Twenty of these are needed a year, one for each arm exoskeleton. The rod joins two ball-jointed rod ends, one on the elbow drive's crank and one on the forearm, whose ball centres must stand 193 mm apart. Each rod end has a male M3 stud that ends 27 mm from its ball's centre and is threaded over its last 15 mm; a 1.5 mm jam nut goes on it. The balls let the rod tilt, so it is only pushed and pulled, with up to 115 N. The length must be adjustable by a millimetre or so at assembly.

Pushing decides this part, since a thin rod bows out long before it is crushed. I take a stainless tube, 4 mm outside and 2.5 mm inside. Over the 193 mm between balls it buckles at π² x 190,000 x 10.65 / 193² = 540 N, nearly five times the load.

The 2.5 mm bore is also the core size for an M3 thread, so the ends are tapped without drilling. At the thread the wall is thinnest: 115 N on 5.5 mm² is 21 MPa.

The tube is sawn to 162 mm, which puts each end 15.5 mm from its ball and leaves room for the jam nut. The studs go in by 11.5 mm. The threads are 13 mm deep, so each end can still be screwed in 1.5 mm further to set the length.

CAD program (CadQuery, mm):

```python
"""Link rod. A tube, tapped at both ends for the rod ends; x = 0 on the crank's ball."""

import cadquery as cq

LINK_L, LINK_D, LINK_THREAD, LINK_PITCH, LINK_THREAD_L = 193, 4, 3, 0.5, 13  # a tube that buckles at 540 N, nearly 5 times its load of 115 N
LINK_START = 15.5

rod = (
    cq.Workplane("YZ", origin=(LINK_START, 0, 0))
    .circle(LINK_D / 2)
    .circle((LINK_THREAD - LINK_PITCH) / 2)
    .extrude(LINK_L - 2 * LINK_START)
)
for x in (LINK_START, LINK_L - LINK_START - LINK_THREAD_L):
    thread = cq.Workplane("YZ", origin=(x, 0, 0)).circle(LINK_THREAD / 2).extrude(LINK_THREAD_L)
    rod = rod.cut(thread)

result = rod
```
